- Needed: 4,000 a year, two in each gel tank. It joins an electrode wire to a socket in the lid, at 150 V DC and 0.2 A, in damp air over salt buffer.
- Datum: the plane where it presses on its washers, z up.
- Below: washers and wire fill z 0 to −2.4, with 4.3 mm holes. Then comes an M4 thread in plastic, 9.3 mm long, in a blind hole.
- Above: a 4 mm socket bore starts at z 12.6 and is 20 mm deep.
- On the way there the lid's insulating passage is 9.7 mm wide at z 2, 5.6 at z 6.1 and 4.8 at z 12.6. It may sit about 0.7 mm off centre.
- A spring clip surrounds the pin: hexagonal band 2.6 mm across inside and 1.5 mm high, with leaves reaching 11.5 mm below it. Its crest must lie at z 17. Withdrawal drags the clip upwards.
- With the lid off, a hand may knock the tip sideways with 25 N.

The pin must conduct, resist salt damp and be screwed tight, so I turn it from 7 mm hexagon brass and plate it with gold. The hexagon stays as a 2 mm collar for a spanner. Its corners measure 8.1 mm and clear the passage.

The stud is 10.5 mm long. After the 2.4 mm stack, 8.1 mm enters the plastic, two diameters of thread. The first 1.5 mm is plain and stays within the stack.

Above the collar the pin is 24 mm long. The clip sits in a 2.6 mm neck, 13.5 mm long, with its band under the nose. That puts the crest at z 17 and leaves 0.5 mm below the leaves' feet. The 3.2 mm nose is the shoulder that stops the clip when the socket is pulled off. Its end tapers to 2 mm as a lead-in.

The shank widens from 3.2 to 4 mm towards the collar. At 25 N the neck's foot sees 25 × 15 / 1.73 = 217 MPa, against a yield of about 310.

The model, in FreeCAD:

```python
"""Contact pin. 4 mm plug: a slim nose, a neck for the spring, a shank that thickens to the hexagon collar, and an M4 stud."""

import math

import FreeCAD as App
import Part
from FreeCAD import Vector

M4 = 4
CONTACT_D = 4
PIN_L, SHANK_D, TIP_D, TIP_L, NOSE_L = 24, 3.2, 2, 1, 1.5  # longer than a stock plug, to reach through the lid's insulating passage
NECK_D, NECK_L, NECK_RUN_OUT = 2.6, 13.5, 1
COLLAR_AF = 7
COLLAR_H = 2
STUD_L = 10.5


def turned(points):
    """A solid of revolution about Z from (diameter, height) points."""
    profile = [Vector(d / 2, 0, z) for d, z in points]
    face = Part.Face(Part.makePolygon(profile + profile[:1]))
    return face.revolve(Vector(0, 0, 0), Vector(0, 0, 1), 360)


neck = PIN_L - NOSE_L

corner_r = COLLAR_AF / 2 / math.cos(math.pi / 6)
corners = [Vector(corner_r * math.cos(i * math.pi / 3), corner_r * math.sin(i * math.pi / 3), 0) for i in range(6)]
collar = Part.Face(Part.makePolygon(corners + corners[:1])).extrude(Vector(0, 0, COLLAR_H))

plug = turned([(0, 0), (CONTACT_D, 0), (SHANK_D, neck - NECK_L - NECK_RUN_OUT), (NECK_D, neck - NECK_L),
               (NECK_D, neck), (SHANK_D, neck), (SHANK_D, PIN_L - TIP_L), (TIP_D, PIN_L), (0, PIN_L)])
plug.translate(Vector(0, 0, COLLAR_H))
stud = turned([(0, 0), (M4, 0), (M4, 0.5 - STUD_L), (M4 - 1, -STUD_L), (0, -STUD_L)])

result = collar.multiFuse([plug, stud]).removeSplitter()
Part.show(result)
```
